Two joints of a robot arm use this part to pass up to 140 N m from the output bearing to the next link. Taken from the bearing's output face, forward positive, the bearing has a 24 mm pilot 4 mm high, and on a 36 mm circle eight M5 threads and, between two of them, a 3 mm dowel; fixed parts behind reach −1 mm within 28 mm of the axis, −4.5 mm within 34 mm, and −5.5 mm beyond. One joint's link is a sleeve of 84 mm bore with a shoulder that stops the hub, twelve radial M3 countersunk screws 5.45 mm behind that shoulder and, between two of them, a 4 mm key slot open at the sleeve's mouth, the other's is a plate with a 45 mm hole and, on a 54 mm circle, eight M4 screws and a 3 mm dowel, and 3,000 hubs are made a year.

One hub for both joints saves a second part, so it carries both links' interfaces. It is round, and so turned from 6061-T6 and then drilled.

A 6 mm web sits on the bearing, centred by its 24 mm bore. Eight M5 screws at 7 kN each hold 8 × 7,000 × 0.15 × 0.018 = 151 N m by friction, above the 140 N m asked; the dowel sets the angle.

For the sleeve, the outside is 83.96 mm and a rim makes the seat 11 mm long. The rim ends 0.5 mm before the fixed parts, and its 71 mm bore passes outside those that stand higher. Twelve radial threads and a hole for a key pin lie in it. The threads are 5.5 mm behind the front face, 0.05 mm more than the sleeve's countersinks, so the screws draw the hub against the shoulder. For the plate, the front has a 2 mm spigot of 44.96 mm, eight M4 threads through the web and a tight dowel hole.

CAD program (FreeCAD, mm):

```python
"""Large output hub. z points forward from the front face that the links seat on, 6 mm forward of the bearing's output face."""

import FreeCAD as App
import Part
from FreeCAD import Vector

LEAD_IN, SLIP, SEAT_PLAY, PRESS = 0.4, 0.04, 0.04, 0.02  # the seats are H7/g6
DOWEL_TIGHT = 3 - PRESS
DOWEL_EASY = 3.02
KEY_D = 4
KEY_BACK = 4
HUB_WEB = 6
HUB_RIM = 11
HUB_SPIGOT = 2
HUB_WALL = 6.5
OUTPUT_SCREWS = 8
HUB_SCREW_Z = -5.5

radius = 46
seat_screws = 12
link_pcd = 54
screws = 8
land_pilot_d = 24
output_pcd = 36
seat_d = 2 * radius - 8
spigot_d = output_pcd + 9


def spun(points, base, axis):
    """A solid of revolution from the corners of its half section."""
    return Part.Face(Part.makePolygon(points + points[:1])).revolve(base, axis, 360)


def bolt_circle(d, pcd, count, start=0):
    """Cutters for holes through the web on a pitch circle."""
    hole = Part.makeCylinder(d / 2, HUB_WEB + HUB_SPIGOT + 2, Vector(pcd / 2, 0, -HUB_WEB - 1))
    return [hole.rotated(Vector(0, 0, 0), Vector(0, 0, 1), start + 360 * k / count) for k in range(count)]


def radial_ring(outline, count, z, start=0):
    """Cutters round the seat, from (radius, depth) corners."""
    hole = spun([Vector(seat_d / 2 - depth, r, z) for r, depth in outline], Vector(0, 0, z), Vector(1, 0, 0))
    return [hole.rotated(Vector(0, 0, 0), Vector(0, 0, 1), start + 360 * k / count) for k in range(count)]


# The bore centres the hub on the roller bearing's pilot. Every outer edge has a lead-in.
spigot_r = (spigot_d - SLIP) / 2
seat_r = (seat_d - SEAT_PLAY) / 2
pilot_r = land_pilot_d / 2
rim_r = seat_d / 2 - HUB_WALL
outside = [
    (spigot_r - LEAD_IN, HUB_SPIGOT),
    (spigot_r, HUB_SPIGOT - LEAD_IN),
    (spigot_r, 0),
    (seat_r - LEAD_IN, 0),
    (seat_r, -LEAD_IN),
    (seat_r, -HUB_RIM + LEAD_IN),
    (seat_r - LEAD_IN, -HUB_RIM),
]
inside = [
    (pilot_r + LEAD_IN, HUB_SPIGOT),
    (pilot_r, HUB_SPIGOT - LEAD_IN),
    (pilot_r, -HUB_WEB + LEAD_IN),
    (pilot_r + LEAD_IN, -HUB_WEB),
    (rim_r, -HUB_WEB),
    (rim_r, -HUB_RIM + LEAD_IN),
    (rim_r + LEAD_IN, -HUB_RIM),
]
hub = spun([Vector(r, 0, z) for r, z in outside + inside[::-1]], Vector(0, 0, 0), Vector(0, 0, 1))

# M5 output screws and their dowel
holes = bolt_circle(5.5, output_pcd, OUTPUT_SCREWS)
holes += bolt_circle(DOWEL_EASY, output_pcd, 1, 180 / OUTPUT_SCREWS)

# M4 link screws and their dowel
holes += bolt_circle(4, link_pcd, screws, 180 / screws)
holes += bolt_circle(DOWEL_TIGHT, link_pcd, 1)

# For the radial M3 screws and the key pin, with drill points
depth = HUB_WALL - 1 + 1.5
drill_d = 2.5
drill_depth = depth + 3 * 0.5
holes += radial_ring(
    [(0, -0.3), (1.5, -0.3), (1.5, depth), (drill_d / 2, depth),
     (drill_d / 2, drill_depth), (0, drill_depth + 0.3 * drill_d)],
    seat_screws, HUB_SCREW_Z)

# The key pin leaves the seat between two screws
key_r = (KEY_D - PRESS) / 2
holes += radial_ring(
    [(0, -0.3), (key_r, -0.3), (key_r, depth), (0, depth + 0.3 * 3.8)],
    1, KEY_BACK - HUB_RIM, 180 / seat_screws)

result = hub.cut(holes)
Part.show(result)
```
